Lower outer body of a robotic mower. It takes bumps, keeps feet from the blades and carries the ASA top cover. Datum: lawn, centre line, 20 mm behind the drive axle; y forward, mm.
- Four posts at (±146, −70), (±186, 288): 12 mm shoulders at z 136, 8 mm stems, 12 mm washers at z 154.3. Lift springs, 10.4 bore and 15 long, sit under the washers; lift 8.
- Cover: edge at z 140, 506 wide, y −122 to 444. 9 mm screw bosses end at z 140 at (±124, −102), (±218, 228), (±75, 398), and at z 164 at (±215, 165). Its 16 mm bore sleeves stand round the posts at z 140. Its opening, 205 to 209 wide there, is to be filled behind y −64.
- Contact holder: top z 105, holes at (±34, 418).
- Dock plug: 140 × 30, centred at z 81.
- Through the deck rise the drive wheels, 200 across and 35 wide, centred at (±200, 20), z 100, and the chassis, with its screw heads 328 wide, y −98 to 359. The body floats 8 over them to each side, fore and aft.
- Charging leads: two of 2.2 mm, up through the deck at (0, 394).
- Blades: radius 110 round (0, 178).
- 200 N down at one post; 14 kg mower lifted by the tail.
- Sun, rain; 20,000 yearly.

It has to take knocks for years, so I mould it in PP with a 4 mm wall. The grade must be an impact copolymer stabilised against UV, as plain PP turns brittle in the sun. The hem is 49 mm above the lawn and about 549 mm wide, which leaves 165 mm from the blade tips to the side edge, or 157 mm when the body is pushed in by its 8 mm of float.

A 3.3 mm deck rests on the post shoulders. Collars round the stems rise 7 mm above it, centre the springs and meet the washers after 8 mm of lift. The cover's sleeves stand on pads beside them, so a load on top goes almost straight into the posts.

PP's shrinkage varies more than ASA's. Half a percent over the 290 mm from the body's centre to the farthest boss is 1.45 mm, so the seats are slots with 1.5 mm of slip each way, pointing to that centre.

The nose opening has a rounded edge and an inward lip, where it narrows to about 142 mm and clears the 140 × 30 mm plug by about 1 mm at the sides, above and below. Its lower corners have a radius of 4 mm, or about 2 mm at the lip, and clear a square-cornered plug by 0.7 mm; with a radius of about 25 mm there they would foul it by some 9 mm. The opening's sides have the usual draft, so that the lip leaves the core. The tail's lower edge is relieved as a hand grip, and a rear panel closes the cover's opening. Slides form the nose opening and the two shallow tail recesses.

The part in FreeCAD (millimetres):

```python
"""Skirt."""

import math
import FreeCAD as App
import Part
from FreeCAD import Vector

DRAFT = 0.6  # usual draft of moulded faces, degrees
SIDES = (-1, 1)  # left, right
SEAM_Z = 140  # lower edge of the white shell
SHELL_WALL = 3.4
BOW_X = 250
SHELL_NET = [
    (-127, 27, [(0, 126), (53, 127), (101, 128), (139, 129), (171, 130), (200, 129), (222, 127), (232, 125), (242, 120)]),
    (-116, 23, [(0, 162), (54, 163), (104, 164), (142, 164), (176, 164), (206, 164), (228, 157), (236, 141), (247, 123)]),
    (-82, 15, [(0, 216), (55, 215), (106, 212), (141, 208), (176, 205), (209, 204), (230, 197), (238, 160), (248, 127)]),
    (-15, 3, [(0, 248), (56, 246), (107, 241), (143, 237), (176, 234), (208, 233), (231, 230), (240, 179), (249, 129)]),
    (59, -6, [(0, 256), (56, 254), (110, 246), (140, 243), (171, 238), (204, 234), (229, 229), (242, 179), (253, 129)]),
    (132, -5, [(0, 258), (56, 255), (111, 245), (140, 241), (163, 219), (205, 212), (233, 204), (248, 167), (256, 129)]),
    (203, -12, [(0, 252), (53, 249), (106, 240), (134, 233), (157, 191), (204, 179), (243, 166), (254, 150), (256, 128)]),
    (273, -23, [(0, 233), (50, 231), (98, 225), (125, 215), (150, 176), (201, 165), (243, 157), (252, 147), (253, 128)]),
    (341, -39, [(0, 206), (45, 204), (86, 197), (113, 187), (141, 163), (189, 157), (231, 153), (243, 146), (245, 128)]),
    (398, -56, [(0, 172), (41, 171), (78, 168), (106, 163), (133, 153), (173, 148), (208, 146), (226, 141), (233, 126)]),
    (439, -68, [(0, 147), (39, 148), (74, 149), (101, 148), (127, 147), (161, 144), (192, 140), (212, 135), (225, 124)]),
    (457, -64, [(0, 129), (38, 128), (74, 127), (101, 127), (127, 128), (158, 128), (187, 126), (206, 124), (220, 120)]),
]
SEAM_PLAN = [(0, -123), (108, -120), (205, -107), (239, -97), (245, -66), (250, 40), (257, 192), (241, 331), (190, 406), (97, 436), (0, 448)]
CREASE_PLAN = [(0, -143), (110, -140), (207, -122), (245, -109), (254, -70), (261, 44), (270, 195), (254, 348), (205, 429), (103, 467), (0, 487)]
HEM_PLAN = [(0, -151), (113, -148), (211, -132), (250, -115), (262, -72), (269, 46), (279, 200), (263, 356), (211, 441), (106, 480), (0, 501)]
HEM_Z, SKIRT_WALL = 49, 4
CREASE_TAIL, CREASE_NOSE, CREASE_BLEND = (-140, 127), (480, 111), 7  # y and z of the crease at both ends; half height of its rounding
SLOT_HALF, SLOT_Z, SLOT_TOP_R, SLOT_LOW_R = 73, (63, 99), 4, 4  # for the dock's plug, which may have square corners
SLOT_LIP, SLOT_EDGE_R = 3.4, 2.5  # its edge is rounded, and turns in as a lip that is deepest at the bottom
RELIEF_TOP, RELIEF_FOOT, RELIEF_Z, RELIEF_R = 96, 122, 72, (18, 30)  # hand grip in the tail: half widths, height, blends at the top and into the hem
GRIP_HALF, GRIP_PROUD = 72, 2
TUCK, TUCK_Z = (76, 157, 172), 80  # a recess on each side of the grip: x inside, at the top and at the hem
TUCK_DEPTH = 1.8  # even, and within the wall
STRIP_REAR = [(104, -135), (99.5, 0), (90, 140)]
PANEL_Y = -64
LIP_FOOT = -3
PANEL_PROUD = 4.5
LABEL_HALF, LABEL_Y, LABEL_DEPTH = 84, (-120, -75), 0.4
FLOAT = 8  # the shell's travel to each side, fore and aft, and upward
PILOT, BOSS, CLEAR = 3.3, 9, 4.5  # ST4.2
DECK_Z = (136, 139.3)  # ledge that carries the shell
DECK_OPENING = [(106, -116), (114, -98), (130, -92), (130, -54), (162, -54), (168, -86), (229, -86), (229, 126), (196, 150), (190, 255), (160, 275), (150, 330), (105, 378)]
SHELL_SEATS, SEAT_T = {(124, -102): SEAM_Z, (215, 165): 164, (218, 228): SEAM_Z, (75, 398): SEAM_Z}, 4  # where the shell's bosses stand, and how high
SHELL_CENTRE, SEAT_SLIP = (0, 160), 1.5  # the seats are slots that point there, as skirt and shell shrink and swell unlike
SLEEVE_BORE, SLEEVE_WALL = 16, 1.4  # sleeves of the shell stand on the deck round the mount posts, and lead a load on top straight into them
DECK_RIBS, DECK_RIB_Z = [((133.5, -57), (133.5, -104)), ((158.5, -57), (158.5, -102)), ((166, 275.5), (230, 275.5)), ((160, 300.5), (228, 300.5))], 147  # beside the posts
SKIRT_RIBS = [((250, 145), (280, 145)), ((250, 205), (280, 205)), ((243, 335), (270, 343)), ((186, 398), (206, 428)), ((100, 440), (108, 480))]
SKIRT_RIB_Z, GRIP_FLANK = 78, ((123, -145), (102, -125))
LEAD_HOLE = (0, 394)  # for the charging leads
HOLDER_Z = (102, 105)
HOLDER_SCREWS = [(34, 418)]
MOUNTS = [(146, -70), (186, 288)]
STEM_D = 8
LIFT_SPRING = (11.6, 0.6, 15)  # outside, wire, fitted length


def both(points):
    """The points and their mirror images across the centre plane."""
    return [(side * x, y) for x, y in points for side in (SIDES if x else (1,))]


def seats(heights):
    """x, y, z of the screw seats on both sides."""
    return [(x, y, z) for place, z in heights.items() for x, y in both([place])]


def outline(half):
    """A symmetric polygon from its right half, tail to nose."""
    return [*half, *[(-x, y) for x, y in reversed(half)]]


def lean(height, angle=DRAFT):
    """How far a drafted face moves over that height."""
    return abs(height) * math.tan(math.radians(angle))


def plan(points, radius=0.0, grow=0.0):
    """A polygon with rounded corners (one radius, or a list of them), as a wire; grow moves its edge outward."""
    radii = radius if isinstance(radius, list) else [radius] * len(points)
    turn = sum(a[0] * b[1] - a[1] * b[0] for a, b in zip(points, [*points[1:], points[0]]))
    if turn < 0:
        points, radii = points[::-1], radii[::-1]
    corners = [Vector(x, y, 0) for x, y in points]
    ways = [(b - a).normalize() for a, b in zip(corners, [*corners[1:], corners[0]])]
    bends = []
    for corner, r, a, b in zip(corners, radii, [ways[-1], *ways[:-1]], ways):
        spread, bend = 1 + a.dot(b), a.cross(b).z
        corner = corner + (a + b).cross(Vector(0, 0, 1)) * (grow / spread)
        if r:
            r += grow if bend > 0 else -grow
        back = r * abs(bend) / spread
        middle = corner + (b - a).normalize() * (r * (math.sqrt(2 / spread) - 1))
        bends.append((corner - a * back, middle, corner + b * back))
    edges = []
    for bend, following in zip(bends, [*bends[1:], bends[0]]):
        if (bend[2] - bend[0]).Length > 1e-6:
            edges.append(Part.Arc(*bend).toShape())
        edges.append(Part.LineSegment(bend[2], following[0]).toShape())
    return Part.Wire(edges)


def oblong(width, length, x=0.0, y=0.0):
    """Corners of a rectangle about the given centre."""
    return [(x - width / 2, y - length / 2), (x + width / 2, y - length / 2), (x + width / 2, y + length / 2), (x - width / 2, y + length / 2)]


def drafted(section, z0, z1, angle=DRAFT):
    """The section, laid at z0 and drawn up or down to z1, narrowing by the draft angle; section gives the wire for an outward offset."""
    foot = section(0.0).translated(Vector(0, 0, z0))
    end = section(-lean(z1 - z0, angle)).translated(Vector(0, 0, z1))
    return Part.makeLoft([foot, end], True, True)


def upright(shape, y):
    """The shape, turned from the level plane into the upright one at y."""
    return shape.rotated(Vector(0, 0, 0), Vector(1, 0, 0), 90).translated(Vector(0, y, 0))


def turned(profile):
    """A body of revolution about z from (radius, z) corners."""
    face = Part.Face(Part.makePolygon([Vector(r, 0, z) for r, z in [*profile, profile[0]]]))
    return face.revolve(Vector(0, 0, 0), Vector(0, 0, 1), 360)


def pegs(d, z0, z1, at=((0, 0),), angle=DRAFT, lead=0.0):
    """Round bosses or core pins, d across at z0 and narrowing toward z1; lead flares the end at z0 (a hole's lead-in)."""
    mouth = [(d / 2 + lead, z0), (d / 2, z0 + math.copysign(lead, z1 - z0))] if lead else [(d / 2, z0)]
    peg = turned([(0, z0), *mouth, (d / 2 - lean(z1 - z0, angle), z1), (0, z1)])
    return [peg.translated(Vector(x, y, 0)) for x, y in at]


def slip_slot(d, z0, z1, place, angle=DRAFT):
    """As a peg, but long by the slip on each side, toward the shell's centre."""
    centre = Vector(place[0], place[1], 0)
    way = (centre - Vector(SHELL_CENTRE[0], SHELL_CENTRE[1], 0)).normalize()
    side = Vector(0, 0, 1).cross(way)
    a, b = centre - way * SEAT_SLIP, centre + way * SEAT_SLIP

    def slot(grow):
        r = d / 2 + grow
        return Part.Wire([
            Part.LineSegment(a - side * r, b - side * r).toShape(),
            Part.Arc(b - side * r, b + way * r, b + side * r).toShape(),
            Part.LineSegment(b + side * r, a + side * r).toShape(),
            Part.Arc(a + side * r, a - way * r, a - side * r).toShape(),
        ])

    return drafted(slot, z0, z1, angle)


def rib(a, b, thick, z0, z1):
    """A drafted rib from a to b in plan, rooted at z0."""
    a, b = Vector(a[0], a[1], 0), Vector(b[0], b[1], 0)
    side = (b - a).cross(Vector(0, 0, 1)).normalize() * (thick / 2)
    corners = [(p.x, p.y) for p in (a + side, b + side, b - side, a - side)]
    return drafted(lambda grow: plan(corners, 0.0, grow), z0, z1)


def spline_wire(points, closed=False):
    """A wire through the points, evenly parametrised."""
    curve = Part.BSplineCurve()
    count = len(points) + (1 if closed else 0)
    curve.interpolate(Points=points, PeriodicFlag=closed, Parameters=[float(k) for k in range(count)])
    return Part.Wire([curve.toShape()])


def spline_point(points, t):
    """The point at t (0 to 1) of the cubic B-spline that the points control."""
    spans = len(points) - 3
    knots = [0, 0, 0, *[k / spans for k in range(spans + 1)], 1, 1, 1]
    first = min(max(int(t * spans), 0), spans - 1)
    work = list(points[first : first + 4])
    for level in (1, 2, 3):
        for k in range(3, level - 1, -1):
            low, high = knots[first + k], knots[first + k + 4 - level]
            work[k] = work[k - 1] + (work[k] - work[k - 1]) * ((t - low) / (high - low))
    return work[3]


def shell_section(u):
    """Control points of the shell's cross section at u (0 at the tail, 1 at the nose), left to right."""
    net = [[Vector(x, y + bow * (x / BOW_X) ** 2, z) for x, z in [*[(-x, z) for x, z in half[:0:-1]], *half]] for y, bow, half in SHELL_NET]
    return [spline_point(column, u) for column in zip(*net)]


def dome(height, rows=45, columns=56, step=1e-4):
    """All that lies under the shell's surface along the centre, raised by height."""
    sections = []
    for row in range(rows - 4):
        section, ahead = shell_section(row / rows), shell_section(row / rows + step)
        points = []
        for column in range(16, columns - 15, 2):
            v = column / columns
            here = spline_point(section, v)
            normal = (spline_point(section, v + step) - here).cross(spline_point(ahead, v) - here).normalize()
            points.append(here + normal * height)
        sections.append(spline_wire(points))
    return Part.makeLoft(sections, False, False, False, 8).Faces[0].extrude(Vector(0, 0, -SEAM_Z - 60))


def ring_points(half, per_span=4):
    """Points round the closed B-spline of a symmetric control polygon."""
    corners = [Vector(x, y, 0) for x, y in [*half, *[(-x, y) for x, y in half[-2:0:-1]]]]
    weights = [((1 - f) ** 3, 3 * f**3 - 6 * f * f + 4, -3 * f**3 + 3 * f * f + 3 * f + 1, f**3) for f in (k / per_span for k in range(per_span))]
    return [sum((corners[(i + k - 1) % len(corners)] * (w / 6) for k, w in enumerate(four)), Vector(0, 0, 0)) for i in range(len(corners)) for four in weights]


def skirt_ring(z, inset, from_nose=False):
    """The skirt's level section at z: an upright band and a sloping shoulder, blended at the crease. It closes at the tail, or at the nose."""
    rings = [ring_points(half) for half in (HEM_PLAN, CREASE_PLAN, SEAM_PLAN)]
    points, rates = [], []
    for hem, crease, seam in zip(*rings):
        level = CREASE_TAIL[1] + (CREASE_NOSE[1] - CREASE_TAIL[1]) * (crease.y - CREASE_TAIL[0]) / (CREASE_NOSE[0] - CREASE_TAIL[0])
        band, shoulder = (crease - hem) * (1 / (level - HEM_Z)), (seam - crease) * (1 / (SEAM_Z - level))
        share = min(max((z - level + CREASE_BLEND) / (2 * CREASE_BLEND), 0), 1)
        points.append(hem + band * (z - HEM_Z) + (shoulder - band) * (CREASE_BLEND * share**2 + max(z - level - CREASE_BLEND, 0)))
        rates.append(band + (shoulder - band) * share)
    moved = []
    for k, (point, rate) in enumerate(zip(points, rates)):
        inward = Vector(0, 0, 1).cross(points[(k + 1) % len(points)] - points[k - 1]).normalize()
        moved.append(point + inward * (inset * math.hypot(1, rate.dot(inward))) + Vector(0, 0, z))
    if from_nose:
        half = len(moved) // 2
        moved = moved[half:] + moved[:half]
    return spline_wire(moved, True)


def skirt_body(inset, z0, z1, rings=22, from_nose=False):
    return Part.makeLoft([skirt_ring(z0 + (z1 - z0) * k / rings, inset, from_nose) for k in range(rings + 1)], True, False, False, 8)


def crown(prism, height, radius):
    """The prism's part under the raised surface, its long edges rounded by radius."""
    cover = prism.common(dome(height))
    face = max(cover.Faces, key=lambda f: f.Area)
    return cover.makeFillet(radius, [edge for edge in face.Edges if abs(edge.CenterOfMass.x) > 5])


def screw_wells(heights, floor, thick):
    """Clearance holes through the seats, and a well for the screw's head under each seat that stands on a pillar."""
    holes = [slip_slot(CLEAR + 0.1, z - thick, z, (x, y)) for x, y, z in seats(heights)]
    return holes + [slip_slot(BOSS + 0.2, floor, z - thick, (x, y)) for x, y, z in seats(heights) if z - thick > floor]


def at_mounts(body):
    return [body.translated(Vector(x, y, 0)) for x, y in both(MOUNTS)]


def slot_tool(grow=0.0, flare=12):
    """The nose slot, which flares outward."""
    # wider at the top by the draft, so that the lip leaves the core
    corners = outline([(SLOT_HALF, SLOT_Z[0]), (SLOT_HALF + lean(SLOT_Z[1] - SLOT_Z[0]), SLOT_Z[1])])
    radii = [SLOT_LOW_R, SLOT_TOP_R, SLOT_TOP_R, SLOT_LOW_R]
    tool = drafted(lambda more: plan(corners, radii, lean(16, flare) + grow + more), 0, 32, flare)
    return upright(tool, HEM_PLAN[-1][1] - 4)


def slot_lip():
    """The slot's lip, as far in as the wall above it lets the core draw."""
    level = SLOT_Z[1] - SLOT_TOP_R
    top = skirt_ring(level, SKIRT_WALL).translated(Vector(0, 0, 10))
    foot = skirt_ring(level, SKIRT_WALL - 1).translated(Vector(0, 0, HEM_Z - level))
    return slot_tool(SLOT_LIP).cut(Part.makeLoft([foot, top], True))


def relief_tool(reach=40):
    """The hand grip in the tail's lower edge."""
    wing, low = RELIEF_FOOT + RELIEF_R[1], HEM_Z - 0.5
    corners = outline([(wing, HEM_Z - 10), (wing, low), (RELIEF_FOOT, low), (RELIEF_TOP, RELIEF_Z)])
    radii = [0, 0, RELIEF_R[1], RELIEF_R[0]]
    sketch = upright(plan(corners, radii + radii[::-1]), GRIP_FLANK[1][1] - 8)
    return Part.Face(sketch).extrude(Vector(0, -reach, 0))


def tuck_tools(reach=50):
    """The two shallow recesses beside the hand grip."""
    inner, top, foot = TUCK
    body = skirt_body(TUCK_DEPTH, HEM_Z - 1, TUCK_Z + 1, 3)
    tucks = []
    for side in SIDES:
        corners = [(side * inner, HEM_Z - 0.5), (side * foot, HEM_Z - 0.5), (side * top, TUCK_Z), (side * inner, TUCK_Z)]
        sketch = upright(plan(corners, [0, 0, 10, 0]), GRIP_FLANK[1][1])
        tucks.append(Part.Face(sketch).extrude(Vector(0, -reach, 0)).cut(body))
    return tucks


def panel_prism(inset=0.0, z0=SEAM_Z - 9):
    """The centre strip's tail end, between two bowed sides."""
    y0, y1, height = STRIP_REAR[0][1], PANEL_Y - inset + lean(80), 290 - z0
    prism = drafted(lambda grow: plan(oblong(BOW_X, y1 - y0, 0, (y0 + y1) / 2), 0.0, grow), z0, z0 + height)
    bow = Part.Arc(*[Vector(x + 0.7 - inset, y, z0) for x, y in STRIP_REAR]).toShape().Curve
    for side in SIDES:
        centre = Vector(side * bow.Center.x, bow.Center.y, z0)
        prism = prism.common(Part.makeCone(bow.Radius, bow.Radius - lean(height), height, centre))
    return prism


def mirrored_ribs(lines, thick, z0, z1):
    return [rib((side * a[0], a[1]), (side * b[0], b[1]), thick, z0, z1) for a, b in lines for side in SIDES]


panel = crown(panel_prism(), PANEL_PROUD, 4)
panel = panel.cut(dome(LIP_FOOT))
label = drafted(lambda grow: plan(oblong(2 * LABEL_HALF, LABEL_Y[1] - LABEL_Y[0], 0, sum(LABEL_Y) / 2), 4, grow), 240, SEAM_Z + 9)
panel = panel.cut(label.cut(dome(PANEL_PROUD - LABEL_DEPTH)))

room = skirt_body(SKIRT_WALL, HEM_Z - 1, DECK_Z[0])
room = room.cut(mirrored_ribs(SKIRT_RIBS, 2.6, DECK_Z[0] + 1, SKIRT_RIB_Z))
room = room.cut(slot_lip())

flanks = []
flank_limit = skirt_body(SKIRT_WALL - 1, HEM_Z - 1, DECK_Z[0] + 1.5)
for flank in mirrored_ribs([GRIP_FLANK], 3.2, DECK_Z[0], HEM_Z + 3):
    low_edges = [e for e in flank.Edges if e.BoundBox.ZMax < HEM_Z + 4]
    flank = flank.makeFillet(14, [max(low_edges, key=lambda e: e.CenterOfMass.y)])
    flanks.append(flank.common(flank_limit))

skirt = skirt_body(0, HEM_Z, DECK_Z[1])
grip = drafted(lambda grow: plan(oblong(2 * GRIP_HALF, 20, 0, HEM_PLAN[0][1]), 0.0, grow), RELIEF_Z - 3, RELIEF_Z + 5, 20)
grip = skirt_body(-GRIP_PROUD, RELIEF_Z - 2, RELIEF_Z + 4, 3, True).common(grip)
skirt = skirt.fuse([panel, grip])
skirt = skirt.cut(room)
skirt = skirt.cut(panel_prism(SHELL_WALL, SEAM_Z - 11).common(dome(PANEL_PROUD - SHELL_WALL)))
opening = drafted(lambda grow: plan(outline(DECK_OPENING), 5, grow), DECK_Z[0] - 0.5, DECK_Z[1] + 0.2, 1)
skirt = skirt.cut([opening, slot_tool(), relief_tool()])
skin = max(skirt.Faces, key=lambda f: f.Area)
skirt = skirt.makeFillet(SLOT_EDGE_R, max(skin.Wires, key=lambda w: w.BoundBox.YMin).Edges)
skirt = skirt.cut(tuck_tools())
skirt = skirt.fuse(flanks)

# seats for the shell's bosses, sleeves for the mount posts, bosses for the contact holder
bodies = [slip_slot(BOSS + 5, DECK_Z[1], z + 2.5, (x, y)) for x, y, z in seats(SHELL_SEATS)]
bodies += pegs(STEM_D + 2.2, DECK_Z[1], DECK_Z[1] + LIFT_SPRING[2] - FLOAT, both(MOUNTS))
bodies += pegs(BOSS + 0.6, DECK_Z[0], HOLDER_Z[1], both(HOLDER_SCREWS))
skirt = skirt.fuse(bodies)
pad = (SLEEVE_BORE / 2 - SEAT_SLIP, SLEEVE_BORE / 2 + SLEEVE_WALL + 2 * SEAT_SLIP)  # for the shell's sleeves
pads = at_mounts(turned([(pad[0], DECK_Z[1]), (pad[1], DECK_Z[1]), (pad[1], SEAM_Z), (pad[0], SEAM_Z)]))
skirt = skirt.fuse(pads + mirrored_ribs(DECK_RIBS, 2.2, DECK_Z[1], DECK_RIB_Z))
skirt = skirt.cut([slip_slot(BOSS + 1, z + 2.5, z, (x, y), 8) for x, y, z in seats(SHELL_SEATS)])
skirt = skirt.cut(screw_wells(SHELL_SEATS, DECK_Z[0], SEAT_T))
skirt = skirt.cut(pegs(STEM_D + 0.5, DECK_Z[0], SEAM_Z + 8, both(MOUNTS), 0.5, 0.4) + pegs(12, DECK_Z[0], SEAM_Z, [LEAD_HOLE], 2))
skirt = skirt.cut(pegs(PILOT, HOLDER_Z[1], HOLDER_Z[1] + 12, both(HOLDER_SCREWS), 0.5, 0.5))
skirt = skirt.cut(pegs(5.4, DECK_Z[1], HOLDER_Z[1] + 14.5, both(HOLDER_SCREWS)))

result = skirt.removeSplitter()
Part.show(result)
```
